This part is the frame of a small servo that mounts among toy bricks. Datum: middle of its underside; x along, z up. 30,000 a year, indoors.
- Cover below and gear case above, 23.8 x 15.8 mm, meet it at z 0 and 9.6. Two tabs of the cover, 5 x 1.1 x 0.8 mm, enter it outward of x ±10.6, and two lips of the gear case, 15 x 1.1 x 0.8 mm, outward of y ±5.7. Four 1.2 mm screws pass at (±10.1, ±5.8).
- Brick pins enter from both sides at x ±16, z 5.7: holes 4.8 mm, counterbored 6.2 x 0.8. Their lips spring out halfway.
- Bricks also fit above and below the mounts: studs 4.8 x 1.8 mm, 8 mm apart.
- Motor, 8 mm along x by 10 mm, at x 6.5, top at z 6.6. Its 3 mm boss and its pinion, 2.6 mm across, stand above that.
- Fixed axles: 1.6 mm at x −4, from z 1.5; 1 mm at x 2.5, from z 6.6. Gears rest at z 8.85 and 7.85. The gear case holds the top of the 1 mm axle and has a bush in which the wheel's journal runs.
- Three 1.2 mm wires leave at −y, centred at z −4.75, and need strain relief. Their slot in the cover is 3.9 mm wide, with its floor at z −5.35.
- Loads: 12.3 N sideways on the wheel at z 37; 100 N down at z 8.85.

Motor and both axles must keep their centres, so one 1 mm deck carries all three and a single ABS moulding sets the distances.

The 1.6 mm axle shares the wheel's side load with the gear case's bush. It is pressed 7.35 mm deep into a boss 4.6 mm across, which 1.1 mm ribs tie to the walls. Both axle holes are 1.5% undersize for the press. Ribs 4 mm deep hold the motor with 0.02 mm of play a side at the deck.

Ears bring the length to 39.8 mm. Their pin holes run across the draw, so a slide on each long side forms them. The relief for the pins' lips opens at the ear's top, where a blade of the mould can reach it. Studs are 4.88 mm, to grip, and hollow.

Three sunk panels a side thin the long walls from 2.2 to 1.4 mm. A tongue hangs 4.35 mm below the underside and squeezes the wires by 0.2 mm.

CAD program (build123d, mm):

```python
"""Middle case. The origin is the middle of its underside; names in _Z, save PIN_HOLE_Z, are heights above the cover's underside, 9.6 lower."""

import math
from build123d import *

GRID, BRICK_H, BRICK_GAP, SKIRT = 8, 9.6, 0.2, 1.5
STUD_D, STUD_H, STUD_HOLLOW = 4.88, 1.8, 1.6  # hollow studs, a little over a brick's recess so that they grip
SOCKET_H = 1.9
PEG_D = 3.2
STUD_BORE = 3
PIN_HOLE_D, PIN_HOLE_Z, PIN_SEAT_D, PIN_SEAT_H = 4.8, 5.7, 6.2, 0.8
DRAFT, FINE_DRAFT = 1, 0.6  # the finer one on brick faces and in bores
CASE_W = 2 * GRID - BRICK_GAP
EARS_L = 5 * GRID - BRICK_GAP
EAR_X = 2 * GRID
MIDDLE_Z = BRICK_H
PANEL_X, PANEL_DEPTH, PANEL_SLOPE, LEDGE_SLOPE = 9.4, 0.8, 0.6, 0.5
RIB_X, RIB_W, RIB_ROOT = 4, 0.8, 1.4
BAND_H = 1.5
ROOM_L = 21.2
ROOM_W = 11.4
PILLAR_R = 1.7
DECK_Z = 16.2
DECK_T = 1
CASE_SCREWS = [(x, y) for x in (-10.1, 10.1) for y in (-5.8, 5.8)]
CASE_HOLE_D = 1.35
LIP_L, LIP_T, LIP_H, TAB_L, SEAM_PLAY = 15, 1.1, 0.8, 5, 0.07  # lips that locate the case parts
SLOT_W, TONGUE_T, PINCH = 3.9, 1.2, 0.2  # the lead's way out and its strain relief
CRADLE_X, CRADLE_T, CRADLE_H = 3.5, 1.3, 4  # ribs that hold the motor
BOSS_D, BOSS_Z, BEAM_T = 4.6, 9.9, 1.1  # boss of the output shaft, and the ribs that tie it to the walls
SHAFT_PAD_D, PIN_PAD_D = 3.6, 2.1  # thrust pads round the two axles
MOTOR_CENTRES, GEAR_CENTRES = 4, 6.5
OUTPUT_X = -GRID / 2
IDLER_X = OUTPUT_X + GEAR_CENTRES
MOTOR_X = IDLER_X + MOTOR_CENTRES
FIRST_Z = 17.45
SECOND_Z = 18.45
PIN_GRIP = 0.015  # the axles' press, as a share of their diameter
SHAFT_D = 1.6
SHAFT_Z = 11.1
CLUTCH_PIN_D = 1
MOTOR_D = 10
MOTOR_FLATS = 8
MOTOR_L = 12
MOTOR_BOSS_D = 3
MOTOR_PLAY = 0.02
BOARD_T = 0.8
BOARD_Z = DECK_Z - MOTOR_L - BOARD_T
WIRE_D = 1.2
LEAD_Z = BOARD_Z + BOARD_T + WIRE_D / 2 + 0.05
BOTTOM = (Align.CENTER, Align.CENTER, Align.MIN)
TOP = (Align.CENTER, Align.CENTER, Align.MAX)


def level(z):
    return Plane.XY.offset(z)


def lean(height, angle=FINE_DRAFT):
    """How far a drafted wall leans over its height."""
    return height * math.tan(math.radians(angle))


def room_sketch(z):
    """The inside of all three case parts, with a screw pillar in each corner."""
    with BuildSketch(level(z)) as room:
        Rectangle(ROOM_L, ROOM_W)
        with Locations(*CASE_SCREWS):
            Circle(PILLAR_R, mode=Mode.SUBTRACT)
        fillet(room.vertices(), 0.4)
    return room.sketch


def panel_sketch(z):
    """Three sunk panels between the ribs of each long side."""
    face, back = CASE_W / 2, CASE_W / 2 - PANEL_DEPTH
    with BuildSketch(level(z)) as panels:
        Polygon((-PANEL_X + PANEL_SLOPE, back), (PANEL_X - PANEL_SLOPE, back), (PANEL_X + PANEL_SLOPE, face + PANEL_DEPTH),
                (-PANEL_X - PANEL_SLOPE, face + PANEL_DEPTH), align=None)
        with GridLocations(2 * RIB_X, 1, 2, 1):
            Polygon((-RIB_ROOT / 2, back), (RIB_ROOT / 2, back), (RIB_W / 2, face), (RIB_W / 2, CASE_W), (-RIB_W / 2, CASE_W), (-RIB_W / 2, face),
                    align=None, mode=Mode.SUBTRACT)
        mirror(about=Plane.XZ)
    return panels.sketch


def ledge_sketch(z, way):
    """The slope that ends the panels at height z; way is 1 if they lie above it."""
    face, back = CASE_W / 2 - 0.1, CASE_W / 2 - PANEL_DEPTH - 0.1
    with BuildSketch(Plane.YZ) as ledges:
        Polygon((back, z), (face, z), (back, z + way * LEDGE_SLOPE), align=None)
        mirror(about=Plane.YZ)
    return ledges.sketch


def motor_sketch(z, grow=0, x=0):
    with BuildSketch(level(z)) as can:
        with Locations((x, 0)):
            Circle(MOTOR_D / 2 + grow)
            Rectangle(MOTOR_FLATS + 2 * grow, 2 * MOTOR_D, mode=Mode.INTERSECT)
    return can.sketch


def ear_slot():
    """Open at the ear's top and halfway along its pin hole: the relief into which the lip of a Technic pin springs."""
    mouth, depth = BRICK_H - PIN_HOLE_Z, BRICK_H - PIN_HOLE_Z + PIN_SEAT_D / 2
    with BuildPart() as slot:
        with BuildSketch(Plane.XZ):
            with Locations((0, PIN_HOLE_Z)):
                Circle(PIN_SEAT_D / 2)
                Trapezoid(PIN_SEAT_D, mouth, 90 + FINE_DRAFT, align=(Align.CENTER, Align.MIN))
        extrude(amount=GRID / 2, both=True)
        with BuildSketch(level(BRICK_H - depth)):
            Rectangle(GRID, 2 * PIN_SEAT_H)
        extrude(amount=depth, taper=-FINE_DRAFT, mode=Mode.INTERSECT)
    return slot.part


ceiling, deck, foot = DECK_Z - MIDDLE_Z, DECK_Z + DECK_T - MIDDLE_Z, BOSS_Z - MIDDLE_Z
slot = ear_slot()
with BuildPart() as case:
    with BuildSketch(Plane.XZ):
        Trapezoid(EARS_L, BRICK_H, 90 - FINE_DRAFT, align=(Align.CENTER, Align.MIN))
    extrude(amount=CASE_W / 2, both=True)
    extrude(panel_sketch(0), BRICK_H - BAND_H, mode=Mode.SUBTRACT)
    extrude(ledge_sketch(BRICK_H - BAND_H, -1), PANEL_X + 0.1, both=True)
    with Locations((0, 0, BRICK_H)), GridLocations(2 * EAR_X, GRID, 2, 2):
        Cylinder(STUD_D / 2, STUD_H, align=BOTTOM)
    with Locations((0, 0, BRICK_H + STUD_H)), GridLocations(2 * EAR_X, GRID, 2, 2):
        Hole(STUD_BORE / 2, STUD_HOLLOW)
    fillet(case.faces().group_by(Axis.Z)[-1].edges(), 0.2)
    with BuildSketch(level(PIN_HOLE_Z)) as pin_hole:  # a core pin from each side
        waist, mouth, seat = PIN_HOLE_D / 2, PIN_HOLE_D / 2 + lean(CASE_W / 2 - PIN_SEAT_H), CASE_W / 2 - PIN_SEAT_H
        Polygon((0, 0), (waist, 0), (mouth, seat), (PIN_SEAT_D / 2, seat), (PIN_SEAT_D / 2, CASE_W / 2), (0, CASE_W / 2), align=None)
        mirror(about=Plane.XZ)
    bore = revolve(axis=Axis((0, 0, PIN_HOLE_Z), (0, 1, 0)), mode=Mode.PRIVATE)
    with GridLocations(2 * EAR_X, 1, 2, 1):
        add(bore, mode=Mode.SUBTRACT)
        add(slot, mode=Mode.SUBTRACT)
    with BuildSketch():  # underside of a 1 x 2 brick in each ear
        with GridLocations(2 * EAR_X, 1, 2, 1):
            Rectangle(GRID - BRICK_GAP - 2 * SKIRT, CASE_W - 2 * SKIRT)
            Circle(PEG_D / 2, mode=Mode.SUBTRACT)
    extrude(amount=SOCKET_H, mode=Mode.SUBTRACT)
    extrude(room_sketch(0), ceiling, taper=FINE_DRAFT, mode=Mode.SUBTRACT)
    extrude(room_sketch(BRICK_H), deck - BRICK_H, mode=Mode.SUBTRACT)
    with Locations((0, 0, BRICK_H)):  # seats of the upper case's lips and the cover's tabs
        Box(LIP_L + 2 * SEAM_PLAY, ROOM_W + 2 * (LIP_T + SEAM_PLAY), LIP_H + SEAM_PLAY, align=TOP, mode=Mode.SUBTRACT)
    Box(ROOM_L + 2 * (LIP_T + SEAM_PLAY), TAB_L + 2 * SEAM_PLAY, LIP_H + SEAM_PLAY, align=BOTTOM, mode=Mode.SUBTRACT)
    with BuildSketch(level(ceiling)):  # the long rib ends at the motor's flat, where the clutch pin stops on it
        with Locations((CRADLE_X, 0)):
            Rectangle(CRADLE_T, ROOM_W + 1)
        with Locations((OUTPUT_X, 0)):
            Rectangle(BEAM_T, ROOM_W + 1)
            Rectangle(ROOM_L + 2 * OUTPUT_X + 1, BEAM_T)
    extrude(amount=-CRADLE_H, taper=FINE_DRAFT)
    extrude(motor_sketch(ceiling - CRADLE_H, MOTOR_PLAY + lean(CRADLE_H), MOTOR_X), CRADLE_H, taper=FINE_DRAFT, mode=Mode.SUBTRACT)
    with BuildSketch(level(ceiling)):
        with Locations((OUTPUT_X, 0)):
            Circle(BOSS_D / 2)
    extrude(amount=foot - ceiling, taper=DRAFT)
    for x, pad, top, axle, end in ((OUTPUT_X, SHAFT_PAD_D, SECOND_Z, SHAFT_D, SHAFT_Z), (IDLER_X, PIN_PAD_D, FIRST_Z, CLUTCH_PIN_D, DECK_Z)):
        with Locations((x, 0, top - MIDDLE_Z)):
            Cylinder(pad / 2, top - MIDDLE_Z - deck, align=TOP)
            CounterSinkHole(axle * (1 - PIN_GRIP) / 2, axle / 2 + 0.12, top - end, 90)
    with Locations(Location((MOTOR_X, 0, ceiling), (180, 0, 0))):
        CounterSinkHole((MOTOR_BOSS_D + MOTOR_PLAY) / 2, MOTOR_BOSS_D / 2 + 0.1, DECK_T, 90)
    with BuildSketch():  # the tongue shuts the cover's slot and pinches the lead
        with Locations((0, -(ROOM_W + TONGUE_T) / 2)):
            Rectangle(SLOT_W, TONGUE_T)
    extrude(amount=LEAD_Z + WIRE_D / 2 - PINCH - MIDDLE_Z, taper=FINE_DRAFT)
    with Locations(*CASE_SCREWS):
        Cone(CASE_HOLE_D / 2 + lean(BRICK_H), CASE_HOLE_D / 2, BRICK_H, align=BOTTOM, mode=Mode.SUBTRACT)

result = case.part
```
